- The lower front cover of a robot's flared column, in plain view.
- Datum: the floor and the column's vertical centreline.
- Rear cover: meets it in an upright plane 10 mm ahead of centre. Half widths there are 171 mm at the foot (174 mm high), 120 at 250, 97 at 380 and 102 at 526. Its lip, 1.4 mm thick, reaches 4 mm forward between 180 and 515 mm, 1.6 mm under the surface.
- Upper cover: meets it in a plane that rises forward at 30 degrees from 526 mm, with a similar lip pointing down.
- Rail: flange face 72 mm ahead, fixings 45 mm either side at 408 and 540 mm, driven from behind.
- Foot: covers a round plate of 166 mm radius. No screwdriver reaches it. Two rubber sockets take 6.5 mm ball studs, 76 mm either side, 193 mm high; the studs seat 123 mm ahead.
- Knocks of about 60 N; wiped with disinfectant.
- 2,000 a year.

The shape is curved both ways and visible, and 2,000 a year pays for a mould, so it is injection moulded in ABS with a 3 mm wall. The outside leaves the mould straight forward.

Nothing may show from the front, so all fixings are inside. Four bosses meet the rail and take 2.9 mm tapping screws from behind. Two more at the foot carry the ball studs, so the foot snaps home where no screwdriver reaches. The bosses are 5.8 mm across with a 2.4 mm pilot. Thin gussets brace them. Their walls are 1.7 mm at the tip, little over half the skin. A draft of 0.6 degrees on boss and pilot, as elsewhere inside, would thicken them toward the root: to 1.9 mm at the rail's bosses, about 11 mm long, and to 2.1 mm at the foot's, about 20 mm long. That is 65 and 71% of the skin, where about 60% is the usual limit against sink marks, and faint marks could show in front. So the pilots are parallel and the bosses have only 0.25 degrees of draft outside, which leaves at most 1.8 mm at the root, or 60%; ejector sleeves push the bosses off their pins.

At both seams the wall is cut back to a 1.4 mm outer skin. The neighbour's lip lies behind it with 0.2 mm of play, so the faces stay flush. Small ribs at five heights reach behind the rear cover's lip and keep it from springing inward. A 0.4 mm gap at each seam takes up tolerance.

The part in build123d (millimetres):

```python
"""Column front."""

import functools
import math
from bisect import bisect
from itertools import accumulate
from build123d import *

WALL = 3
DRAFT = 0.6
SEAM = 0.4
SKIN_BOSS_D, SKIN_PILOT_D, GUSSET_T, GUSSET_LEAN = 5.8, 2.4, 1.2, 16  # for 2.9 tapping screws, kept thin against sink in a face that shows
SKIN_BOSS_DRAFT = 0.25  # outside only, round a parallel pilot, so that the root stays within 60% of the skin; needs ejector sleeves
BASE_R = 205
BASE_TOP = 156
LUG_X = 76
STUD_Y = 120
STUD_Z = 193
STUD_SHOULDER = 3
PARTING = 10
COLUMN = [
    (174, 171, 181, 161, 2.1, 1.95),
    (184, 171, 181, 161, 2.1, 1.95),
    (193, 166, 176, 156, 2.1, 1.95),
    (206, 155, 165, 145, 2.1, 1.95),
    (225, 138, 148, 129, 2.1, 2),
    (250, 120, 130, 112, 2.1, 2),
    (285, 105, 113, 97, 2.1, 2.1),
    (330, 98, 103, 87, 2.1, 2.2),
    (380, 97, 100, 83, 2.2, 2.3),
    (450, 100, 96, 82, 2.4, 2.4),
    (526, 102, 94, 82, 2.5, 2.5),
    (610, 104, 92, 82, 2.6, 2.5),
    (666, 106, 90, 82, 2.7, 2.5),
    (680, 106, 88, 81, 2.7, 2.5),
    (690, 99, 74, 66, 3, 2.7),
    (702, 90, 56, 38, 3.6, 3.2),
    (712, 84, 47, 19, 4.2, 3.8),
    (724, 81, 44, 13, 4.6, 4),
    (745, 78, 41, 18, 5, 4),
    (775, 76, 37, 27, 5, 4),
    (796, 71, 34, 33, 4.6, 4),
    (809, 66, 32, 32, 4.2, 4),
    (819, 60, 28, 28, 4, 4),
    (827, 53, 20, 20, 4, 4),
    (832, 45, 11, 11, 4, 4),
    (834, 38, 3, 3, 4, 4),
]
FOOT_Z, CROWN_Z = COLUMN[0][0], COLUMN[-1][0]
FACET_Y, FACET_Z, FACET_LEAN = -64, 400, 4.5
FACET_FOOT, FACET_LEDGE = (-102, 280), (-132, 262)
SHIELD_EDGE = [(0, 382), (20, 383), (37, 388), (53, 403), (68, 442), (81, 492), (91, 516), (104, 526), (122, 531)]
BIB_Z, BIB_RISE = 526, 30  # the front seam
LAP, LAP_SKIN, LAP_PLAY = 4, 1.4, 0.2  # at every seam a lip of half the wall lies in a rebate of the next shell
REAR_LIP = (180, 515)
KEY_T = 1.2
KEY_REACH = 7.5
FRONT_KEYS = (200, 270, 350, 430, 500)
BOSS_X = 45
FRONT_RAIL_Y = 72
FRONT_BOSS_Z = (408, 540)
RIGHT = (1, 0, 0)


def tan(degrees):
    return math.tan(math.radians(degrees))


def polar(radius, degrees):
    return radius * math.cos(math.radians(degrees)), radius * math.sin(math.radians(degrees))


def across(y):
    """A sketch plane at y, with x to the right and z up. Its normal points aft."""
    return Plane.XZ.offset(-y)


def cone(start, end, d, draft=DRAFT):
    """A drafted boss or pin: d across at start, growing toward end, or shrinking with a negative draft."""
    run = Vector(end) - Vector(start)
    return Solid.make_cone(d / 2, d / 2 + run.length * tan(draft), run.length, Plane(start, z_dir=run))


def facet_y(z):
    return FACET_Y + (z - FACET_Z) * tan(FACET_LEAN)


def smooth(rows, z):
    """The row at height z, on curves that pass through the given rows and never overshoot them."""
    k = min(max(bisect([row[0] for row in rows], z) - 1, 0), len(rows) - 2)
    step = rows[k + 1][0] - rows[k][0]
    t = min(max((z - rows[k][0]) / step, 0), 1)

    def slope(i, c):
        p, q = ((rows[j + 1][c] - rows[j][c]) / (rows[j + 1][0] - rows[j][0]) for j in (max(i - 1, 0), min(i, len(rows) - 2)))
        return step * 2 * p * q / (p + q) if p * q > 0 else 0

    return [(1 - t) ** 2 * ((1 + 2 * t) * rows[k][c] + t * slope(k, c)) + t * t * ((3 - 2 * t) * rows[k + 1][c] + (t - 1) * slope(k + 1, c)) for c in range(1, len(rows[0]))]


def half_body(rows, side, seam, low, high, wall=0, pitch=11, reach=0):
    """A smooth solid through rows (z, half width, depth, fullness), before (side 1) or behind (-1) the plane y = seam.
    With a wall it is the room inside, and ends 1 past that plane, or runs on with its draft by reach."""

    def row(z):
        around = [(smooth(rows, z + dz), across_wall) for across_wall, dz in (polar(wall, a) for a in range(-90, 91, 10))]
        return z, min(r[0] - w for r, w in around), min(r[1] - w for r, w in around), smooth(rows, z)[2]

    fine = [row(low + (high - low) * k / 600) for k in range(601)]
    run = [0, *accumulate(math.hypot(b[0] - a[0], max(abs(b[1] - a[1]), abs(b[2] - a[2]))) for a, b in zip(fine, fine[1:]))]
    count = round(run[-1] / pitch)
    levels = [row(smooth([(s, r[0]) for s, r in zip(run, fine)], run[-1] * k / count)[0]) for k in range(count + 1)]
    sections = []
    for k, (z, half, depth, fullness) in enumerate(levels):
        below, above = levels[max(k - 1, 0)], levels[min(k + 1, count)]
        lean = tan(2 * DRAFT) * min(math.hypot(1, (above[1] - below[1]) / (above[0] - below[0])), 4)
        pull = (8 * 2 ** (-1 / fullness) - 4) / 3
        quarter = [(half, -bool(wall)), (half - lean * pull * depth, pull * depth), (pull * half * (1 - lean * depth / half), depth)]
        poles = [(x, seam + side * y, z) for x, y in quarter + [(-x, y) for x, y in quarter[::-1]]]
        beyond = [(s * (half + lean * reach), seam - side * (1 + reach), z) for s in (-1, 1) if reach]
        closing = [poles[-1], *beyond, poles[0]]
        sections.append(Wire([Edge.make_bspline(poles, [0, 0, 0, 0, 1, 1, 2, 2, 2, 2], 3), *map(Edge.make_line, closing, closing[1:])]))
    return Solid.make_loft(sections)


STUDS = [(x, STUD_Y, STUD_Z) for x in (-LUG_X, LUG_X)]


def facet_cut(wall):
    """What the flat of the back takes off the column."""
    start = Vector(FACET_Y + wall, FACET_Z)
    top = Vector(facet_y(CROWN_Z) + wall, CROWN_Z)
    foot, ledge = Vector(FACET_FOOT) + Vector(wall, -wall / 2), Vector(FACET_LEDGE) + Vector(0, -wall * 1.4)
    with BuildPart() as cut:
        with BuildSketch(Plane.YZ):
            with BuildLine():
                Polyline(foot, ledge, (-BASE_R, ledge.Y), (-BASE_R, CROWN_Z), top, start)
                TangentArc(start, foot, tangent=start - top)
            make_face()
        extrude(amount=BASE_R, both=True)
    return cut.part


@functools.cache
def column_body(side, upper, wall=0):
    """A quarter of the column: behind (-1) or before (1) the side seam, lower or upper. With a wall, the room inside it."""
    rows = [(z, half, *((rear, full_rear) if side < 0 else (front, full_front))) for z, half, rear, front, full_rear, full_front in COLUMN]
    past, reach = 2 * bool(wall), (LAP + 2) * (side < 0 and wall >= WALL)
    if upper:
        body = half_body(rows, side, PARTING, (SHIELD_EDGE[0][1] if side < 0 else BIB_Z) - 12 - past, CROWN_Z - wall, wall, 8, reach)
    else:
        body = half_body(rows, side, PARTING, FOOT_Z - 1 - past, BIB_Z + (20 if side < 0 else 60) + past, wall, reach=reach)
    return body - facet_cut(wall) if side < 0 else body


def bib_plane(drop=0):
    return Plane((0, PARTING, BIB_Z - drop), x_dir=RIGHT, z_dir=(0, -tan(BIB_RISE), 1))


def foot_plane(side):
    """The column's lower edge, drafted from the side seam."""
    return Plane((0, PARTING, FOOT_Z), x_dir=RIGHT, z_dir=(0, -side * tan(DRAFT), 1))


def screw_boss(x, y, z, side, skin, d=SKIN_BOSS_D, pilot=SKIN_PILOT_D):
    """A boss that stands on the inside of skin and ends at y, cored down to the wall, with four gussets."""
    near, far = (x, y, z), (x, y + side * 35, z)
    with BuildPart() as boss:
        with BuildSketch(Plane(near, x_dir=RIGHT, z_dir=(0, side, 0)).offset(1)):
            Rectangle(30, GUSSET_T)
            Rectangle(GUSSET_T, 30)
        extrude(amount=33, taper=-DRAFT)
        add(cone(near, far, d - 2, GUSSET_LEAN), mode=Mode.INTERSECT)
        add(cone(near, far, d, SKIN_BOSS_DRAFT))
        add(Solid.make_cylinder(pilot / 2, 35, Plane(near, z_dir=(0, side, 0))), mode=Mode.SUBTRACT)
        add(skin, mode=Mode.INTERSECT)
    return boss.part


def seam_band(low, high, start, end):
    """The slice of the column between two heights, from start to end before the side seam."""
    with BuildPart() as band:
        with BuildSketch(across(PARTING + start)):
            with Locations((0, (low + high) / 2)):
                Rectangle(2 * BASE_R, high - low)
        extrude(amount=start - end, taper=2)
    return band.part


def seam_rebate(upper, low, high):
    return column_body(1, upper, LAP_SKIN) & seam_band(low - 1, high + 1, -0.5, LAP + SEAM)


def seam_keys(upper, heights):
    """Ribs of a front shell, square to its wall, that reach behind the lip."""
    with BuildPart() as keys:
        with BuildSketch(across(PARTING + SEAM)):
            for z in heights:
                slope = math.degrees(math.atan((smooth(COLUMN, z - 1)[0] - smooth(COLUMN, z + 1)[0]) / 2))
                for s in (-1, 1):
                    with Locations((s * smooth(COLUMN, z)[0], z)):
                        Rectangle(2 * KEY_REACH, KEY_T, rotation=s * slope)
        extrude(amount=-70, taper=-DRAFT)
    roots = column_body(1, upper, WALL / 2) & seam_band(BASE_TOP, CROWN_Z + 1, LAP + SEAM, BASE_R)
    return [keys.part & roots, keys.part & column_body(-1, upper, WALL + LAP_PLAY)]


skin = column_body(1, False, WALL / 2)
with BuildPart() as shell:
    add(column_body(1, False))
    add([column_body(1, False, WALL), seam_rebate(False, *REAR_LIP)], mode=Mode.SUBTRACT)
    add(column_body(1, False, LAP_SKIN).split(bib_plane(LAP + SEAM)), mode=Mode.SUBTRACT)
    split(bisect_by=bib_plane(SEAM), keep=Keep.BOTTOM)
    split(bisect_by=foot_plane(1))
    split(bisect_by=across(PARTING + SEAM), keep=Keep.BOTTOM)
    add(seam_keys(False, FRONT_KEYS))
    add([screw_boss(x, FRONT_RAIL_Y, z, 1, skin) for x in (-BOSS_X, BOSS_X) for z in FRONT_BOSS_Z])
    add([screw_boss(x, y + STUD_SHOULDER, z, 1, skin) for x, y, z in STUDS])

result = shell.part
```
